Please design the part that holds the traverse motor beside a wall printer's trolley; 300 a year, indoors.

The datum is the motor shaft's axis at the gearbox's mounting face, x away from the trolley beam, z up. The gearbox stands on the part with its shaft down: 57 mm square, pilot 38.1, four 4.8 mm holes on a 47.14 mm square, reached from above.

The beam's side lies at x = −36, from z = −10 to 10, with a T-slot for M5 nuts at z = 0.

From below, against a face at z = −10, hang two belt idlers on M5 axles at (±30.25, −29.35) and a stop block with M5 screws at (34, −4) and (34, 18). An M8 × 1 switch, 30 mm long, looks down at (61, −20), its face at z = −10.

The belt runs at z = −16.5 and pulls with up to 200 N along x.

Gearbox, idlers, stop and switch must keep their places relative to one another, so one block of 6061-T6 carries them all. It is milled and then anodised.

The neighbours fix the shelf's thickness: gearbox face at 0, idlers and stop at −10, so 10 mm. This gives the M5 threads two diameters of length. The pilot's bore is 38.2 mm with a small bevel, and the gearbox's four screws go into M4 threads.

Toward the beam the shelf ends in a 7 mm flange, 118 mm long. Its two screws sit at y = −53 and 49, outside the gearbox, where a key can reach them. Only there does the flange rise to the beam's full height; between y = −35 and 35 it stays level with the shelf.

The belt runs 11.5 mm below the middle of the shelf's thickness, so its pull bends the shelf with 200 × 11.5 = 2,300 N mm. Across the bore 47.8 mm of width remain, or 47.8 × 10² / 6 = 797 mm³, so the bending stress is about 3 MPa.

The model, in FreeCAD:

```python
"""Motor mount. Shelf for the gearbox's NEMA 23 face, its idlers, the right stop and its switch; two ears screw to the beam's side."""

import FreeCAD as App
import Part
from FreeCAD import Vector

X, Z = Vector(1, 0, 0), Vector(0, 0, 1)
SIDES = (-1, 1)
CLEAR = {3: 3.4, 4: 4.5, 5: 5.5, 6: 6.6, 8: 9.0}
PROFILE = 30
BEAM_W = 40
BEAM_SLOT = 10
CASTER_H = 65
RAIL_TOP = CASTER_H + PROFILE
ANCHOR_H = 20
TROLLEY_X = 382
BEAM_PITCH = 224
BEAM_Z = 116
BEAM_X = tuple(TROLLEY_X + s * BEAM_PITCH / 2 for s in SIDES)
X_BELT_Y = 190
X_BELT_T = 1.3
X_PULLEY_D = 27.9
X_IDLER_D = 30
X_MOTOR = Vector(550, 235, 126)
NEMA23_HOLES = 47.14
NEMA23_PILOT = 38.1
X_IDLER_X = (X_PULLEY_D + X_IDLER_D) / 2 + X_BELT_T
X_IDLER_Y = X_BELT_Y + (X_BELT_T + X_IDLER_D) / 2
MOUNT_EARS, MOUNT_EAR_T, MOUNT_END = (-53, 49), 7, 71
X_STOP_Y, X_STOP_X = X_BELT_Y + 52, (BEAM_X[0] - BEAM_SLOT, X_MOTOR.x + 34)
X_STOP_T = 16
X_STOP_SCREW = 11
BUFFER_H = 8
SWITCH_GAP = 1
OVERTRAVEL = 11
X_SWITCHES = [Vector(x + s * (X_STOP_T / 2 + BUFFER_H + OVERTRAVEL), X_BELT_Y + 25, RAIL_TOP + ANCHOR_H + SWITCH_GAP) for s, x in zip(SIDES, X_STOP_X)]


def block(x0, x1, y0, y1, z0, z1):
    return Part.makeBox(abs(x1 - x0), abs(y1 - y0), abs(z1 - z0), Vector(min(x0, x1), min(y0, y1), min(z0, z1)))


def drill(points, face, d, depth):
    """Holes that enter the side which looks along face."""
    return [Part.makeCylinder(d / 2, depth, Vector(p), face * -1) for p in points]


def bevel(points, face, d, depth):
    """A 90 degree cone at a hole's mouth, d across."""
    return [Part.makeCone(d / 2, d / 2 - depth, depth, Vector(p), face * -1) for p in points]


left, low = BEAM_X[1] + BEAM_W / 2 - X_MOTOR.x, BEAM_Z - X_MOTOR.z
ear, hole = left + MOUNT_EAR_T, NEMA23_HOLES / 2

piece = block(left, MOUNT_END, -45, 41, low, 0)
piece = piece.fuse(block(left, ear, MOUNT_EARS[0] - 8, MOUNT_EARS[1] + 8, low, 0)).removeSplitter()
piece = piece.makeFillet(3.5, [e for e in piece.Edges if e.BoundBox.ZLength > 1 and e.CenterOfMass.x > left + 1 and abs(e.CenterOfMass.y) < 46])
piece = piece.multiFuse([
    block(left, ear, MOUNT_EARS[0] - 8, -35, 0, -low),
    block(left, ear, 35, MOUNT_EARS[1] + 8, 0, -low),
]).removeSplitter()

cuts = drill([(0, 0, 0)], Z, NEMA23_PILOT + 0.1, -low)
cuts += bevel([(0, 0, 0)], Z, NEMA23_PILOT + 1.1, 0.5)
cuts += drill([(a * hole, b * hole, 0) for a in SIDES for b in SIDES], Z, 4, -low)
cuts += drill([(s * X_IDLER_X, X_IDLER_Y - X_MOTOR.y, 0) for s in SIDES], Z, 5, -low)
cuts += drill([(X_STOP_X[1] - X_MOTOR.x, X_STOP_Y - X_MOTOR.y + s * X_STOP_SCREW, 0) for s in SIDES], Z, 5, -low)
cuts += drill([X_SWITCHES[1] - X_MOTOR], Z * -1, 8, -low)
cuts += drill([(left, y, 0) for y in MOUNT_EARS], X * -1, CLEAR[5], MOUNT_EAR_T)
for tool in cuts:
    piece = piece.cut(tool)

result = piece.removeSplitter()
Part.show(result)
```
